This is the face to which users bolt a welding torch: a 62 mm h6 spigot, eight M4 threads 8 mm deep on a 56 mm circle, and a 4 mm H7 pin hole midway between two of them. Take the front of the wrist bearing's inner ring (60 mm bore) as datum. The tool face lies 18 mm ahead. A 62 × 76 mm lip seal runs from 4.5 to 10.5 mm ahead. The output gear ends 0.5 mm behind, with a 47 mm recess 3.5 mm deep, a 44 mm cable bore and six M3 threads on a 52.5 mm circle; these lie midway between the tool threads, except at the pin and opposite it. The flange must clamp the inner ring. It carries 10 kg, a 20 N m tilting moment and 40 N m of peak torque, amid spatter, on 2,000 robots a year.

Between the cable bore and the spigot there are only 9 mm of wall, full of threads, and the outside is a seal track. I choose 42CrMo4, turned from heavy-wall tube, with the spigot ground to h6 for both seal and tool.

A 68 mm collar, 3 mm thick, presses on the bearing's inner ring. The rear pilot enters the gear's recess but stops 0.5 mm short of its floor, so the screws clamp the ring and not the gear. At 3 kN each, six M3 screws hold 6 × 3,000 × 0.12 × 0.032 = 69 N m by friction, against 40 N m.

Their heads sit in pockets 4 mm deep, below the tool face, with 14 mm of steel under them. The tool's pin hole takes one of the two places left free by the screws.

The part in CadQuery (millimetres):

```python
"""Tool flange. Its axis is z, which points ahead: the front of the bearing's inner ring lies at z = 82, and the tool face at z = 100."""

import math
import cadquery as cq

LEAD_IN = 0.5


def polar(radius, angle):
    return radius * math.cos(math.radians(angle)), radius * math.sin(math.radians(angle))


def ring(d, count, start=0.0):
    return [polar(d / 2, start + 360 * k / count) for k in range(count)]


PITCH = {4: 0.7}
TAP_DRILL = {4: 3.3}
TAP_RUN_OUT = 2.5  # pitches of drilled hole under a blind thread

FLANGE_X = 100
SLIP = 0.03
ROLLER_BEARING = (60, 90, 13)
ROLLER_X = 69
FLANGE_BORE, FLANGE_SPIGOT, FLANGE_CIRCLE, FLANGE_SCREW_CIRCLE, FLANGE_PILOT = 44, 62, 56, 52.5, 47
FLANGE_SCREWS = [p for k, p in enumerate(ring(FLANGE_SCREW_CIRCLE, 8, 22.5)) if k not in (2, 6)]
FLANGE_PIN = polar(FLANGE_CIRCLE / 2, 292.5)
ROLLER_FRONT, ROLLER_SHOULDER = ROLLER_X + ROLLER_BEARING[2], 68
RING_GAP = 0.5
PILOT_DEPTH = 4
PILOT_FLOOR = ROLLER_FRONT - PILOT_DEPTH
FLANGE_GRIP = 14


def tool_flange_section():
    bore, pilot, spigot, collar, c = FLANGE_BORE / 2, (FLANGE_PILOT - SLIP) / 2, FLANGE_SPIGOT / 2, ROLLER_SHOULDER / 2, LEAD_IN
    end = PILOT_FLOOR + RING_GAP
    return {"rear": [(pilot - c, end), (pilot, end + c), (pilot, ROLLER_FRONT), (collar, ROLLER_FRONT)],
            "front": [(collar, ROLLER_FRONT + 3), (spigot, ROLLER_FRONT + 3), (spigot, FLANGE_X - c), (spigot - c, FLANGE_X)],
            "bore": [(bore + c, FLANGE_X), (bore, FLANGE_X - c), (bore, end)]}


section = tool_flange_section()

piece = (
    cq.Workplane("XZ")
    .polyline([corner for stretch in section.values() for corner in stretch])
    .close()
    .revolve(360, (0, 0, 0), (0, 1, 0))
)

# screw holes, with their pockets
piece = (
    piece.faces(">Z").workplane(origin=(0, 0, FLANGE_X))
    .pushPoints(FLANGE_SCREWS)
    .cboreHole(3.4, 6, FLANGE_X - ROLLER_FRONT - FLANGE_GRIP)
)

# tool screws
piece = (
    piece.faces(">Z").workplane(origin=(0, 0, FLANGE_X))
    .pushPoints(ring(FLANGE_CIRCLE, 8))
    .cboreHole(TAP_DRILL[4], 4, 8, depth=8 + TAP_RUN_OUT * PITCH[4])
)

# pin hole
result = (
    piece.faces(">Z").workplane(origin=(0, 0, FLANGE_X))
    .pushPoints([FLANGE_PIN])
    .hole(4, 6)
)
```
